Design the face that users bolt their optics to on a small vacuum rotation stage. Zero is the top of the steel hub that carries it; angles are from +x.

The hub is 35 across, with a 10 mm bore free down to -2.4. It has six M1.6 threads, 1.9 deep and open below, on a 32 circle from 30 deg, and a 2.5 pin at radius 8, 90 deg, standing 1.1 up. A ring-shaped pocket in its top, 12 to 27.2 across and 2.5 deep, can vent only through the new part. The fixed housing's top is at -0.2. Mounting screws pass down outside 26.5 radius and need their way free.

Fixtures take M2 screws at the corners of 10, 15, 20, 25 and 30 mm squares, sides along x and y, with 2 mm of thread. Two 1.5 pins sit at x ±10. A 5 mm beam goes through the middle. The top may be at 2.5 at most.

Load: 20 N on the axis and up to 113 mN m. Keep it light. No trapped gas; 80 C bake; 300 a year.

The M2 threads set the thickness: at 2.5 they go right through, and screws may enter 2.3 without reaching the housing. The disc is turned from 6061 to 45 mm, then drilled and tapped on the mill. Steel would weigh nearly three times as much.

A 9.98 pilot, 2 long, centres it in the hub. The pin hole is 2.7, so the pin sets only the angle. The bore is 6 for the beam.

Fixtures rest on a raised land: a middle square with four arms along the diagonals, where all twenty threads lie. The four sectors between are 0.2 lower. The six countersunk screws sit in them, another 0.2 down, so no head can lift a fixture.

The 1.5 pin holes stop 2 below the land, and a 0.8 hole vents each into the hub's pocket. A flat fixture on both pins shuts these two and covers the threads over the pocket, which alone would trap over 1 cm³ of gas. So one more 0.8 hole goes right through at x 0, y -10, where the lower sector keeps it open to the rim. The outermost threads leave only 0.3 of wall to the rim, and break into its chamfer for the top 0.2. They suit light fixtures; heavy ones belong on the inner squares.

The part in build123d (millimetres):

```python
"""Platter. z = 0 is 20.5 below the hub's top, which is at PLATTER_Z."""

from math import cos, radians, sin
from build123d import *

SIDE = 45
HEIGHT = 23
APERTURE = 6
EDGE = 0.5  # chamfer on the outer edges
LEAD_IN = 0.3
M16_CLEAR = 1.8
M2 = 2
FLAT_HEAD_D, FLAT_HEAD_RIM = 3, 0.25  # ISO 7046 M1.6
HEAD_RECESS, HEAD_SINK = 3.3, 0.2
CLOCK_SLIP = 2.7  # for the end of the hub's pin; the pilot does the centring
AIR_HOLE = 0.8  # vents a blind pin hole, or the hub's pocket
PLATTER_D = 45
PLATTER_T = 2.5
PLATTER_Z = HEIGHT - PLATTER_T
RELIEF = 0.2  # the four sectors lie this far under the land
LAND_SQUARE = 15
LAND_ROOT = 4.7  # half the width of a sector at the square
LAND_FLARE = 48  # a sector's flank against its middle line
LAND_R = 2.5
PAYLOAD_SQUARES = (10, 15, 20, 25, 30)
PAYLOAD_DOWEL_D, PAYLOAD_DOWEL_SPAN = 1.5, 20
PAYLOAD_DOWEL_DEPTH = 2  # under the land: a 1.5 x 4 pin stops half way in
POCKET_VENT = (0, -10)  # in a sector, where no fixture can shut it
PLATTER_PCD, PLATTER_SCREWS, PLATTER_SCREW_START = 32, 6, 30
PILOT_BORE = 10  # H7 in the hub
PILOT_D = PILOT_BORE - 0.02
PLATTER_PILOT_L = 2
PLATTER_PIN_DEPTH = 1.4
ROTOR_PCD = 16
CLOCK_ANGLE = 90


def polar(r, angle):
    return (r * cos(radians(angle)), r * sin(radians(angle)))


def turned(x, y, angle):
    return (x * cos(radians(angle)) - y * sin(radians(angle)), x * sin(radians(angle)) + y * cos(radians(angle)))


QUARTERS = (0, 90, 180, 270)
PAYLOAD_HOLES = [turned(s / 2, s / 2, a) for a in QUARTERS for s in PAYLOAD_SQUARES]
PAYLOAD_DOWELS = [(s * PAYLOAD_DOWEL_SPAN / 2, 0) for s in (-1, 1)]
PLATTER_ANGLES = [PLATTER_SCREW_START + k * 360 / PLATTER_SCREWS for k in range(PLATTER_SCREWS)]
PLATTER_HOLES = [polar(PLATTER_PCD / 2, a) for a in PLATTER_ANGLES]
CLOCK_HOLE = polar(ROTOR_PCD / 2, CLOCK_ANGLE)
STANDING = (Align.CENTER, Align.CENTER, Align.MIN)
HANGING = (Align.CENTER, Align.CENTER, Align.MAX)


def level(z, angle=0):
    """The sketch plane at height z, turned about the axis."""
    return Plane(origin=(0, 0, z), x_dir=(*polar(1, angle), 0), z_dir=(0, 0, 1))


def at_height(places, z):
    return [(x, y, z) for x, y in places]


def corners_at(sketch, *places):
    """The sketch's corners nearest to these (r, z) or (x, y) places."""
    return [sketch.vertices().sort_by_distance((*p, 0))[0] for p in places]


def sector(root, flare):
    """One relieved sector, on +x, running out over the edge."""
    flank = polar(SIDE / 1.5, flare)
    near, far = LAND_SQUARE / 2, LAND_SQUARE / 2 + flank[0]
    with BuildSketch() as relief:
        Polygon((near, -root), (far, -root - flank[1]), (far, root + flank[1]), (near, root), align=None)
        fillet(relief.vertices().group_by(Axis.X)[0], LAND_R)
    return relief.sketch


def platter_sector():
    return sector(LAND_ROOT, LAND_FLARE)


def flat_head_holes(places, face_z):
    """Recess, 90 degree seat and clearance hole for M1.6 countersunk screws."""
    with Locations(*at_height(places, face_z - HEAD_SINK - FLAT_HEAD_RIM)):
        Cylinder(HEAD_RECESS / 2, 1, align=STANDING, mode=Mode.SUBTRACT)
        CounterSinkHole(M16_CLEAR / 2, FLAT_HEAD_D / 2, counter_sink_angle=90)


def pin_lead_in(places, face_z, d, from_below=False):
    with Locations(*[Location(p, (180 * from_below, 0, 0)) for p in at_height(places, face_z)]):
        Cone(d / 2, d / 2 + LEAD_IN, LEAD_IN, align=HANGING, mode=Mode.SUBTRACT)


bore, pilot, edge, end = APERTURE / 2, PILOT_D / 2, PLATTER_D / 2, PLATTER_Z - PLATTER_PILOT_L
with BuildSketch() as section:
    Polygon((bore, end), (pilot, end), (pilot, PLATTER_Z), (edge, PLATTER_Z), (edge, HEIGHT), (bore, HEIGHT), align=None)
    chamfer(corners_at(section.sketch_local, (edge, HEIGHT), (bore, HEIGHT)), EDGE)
    chamfer(corners_at(section.sketch_local, (pilot, end)), LEAD_IN)
with BuildPart() as platter:
    with BuildSketch(Plane.XZ):
        add(section.sketch)
    revolve(axis=Axis.Z)
    for angle in QUARTERS:
        with BuildSketch(level(HEIGHT, angle)):
            add(platter_sector())
        extrude(amount=-RELIEF, mode=Mode.SUBTRACT)
    with Locations(*at_height(PAYLOAD_HOLES, HEIGHT)):
        Hole(M2 / 2)
    with Locations(*at_height(PAYLOAD_DOWELS, HEIGHT)):
        CounterBoreHole(AIR_HOLE / 2, PAYLOAD_DOWEL_D / 2, PAYLOAD_DOWEL_DEPTH)
    with Locations((*POCKET_VENT, HEIGHT)):
        Hole(AIR_HOLE / 2)
    flat_head_holes(PLATTER_HOLES, HEIGHT - RELIEF)
    with Locations((*CLOCK_HOLE, PLATTER_Z)):  # for the clocking pin
        Cylinder(CLOCK_SLIP / 2, PLATTER_PIN_DEPTH, align=STANDING, mode=Mode.SUBTRACT)
    pin_lead_in([CLOCK_HOLE], PLATTER_Z, CLOCK_SLIP, from_below=True)

result = platter.part
```
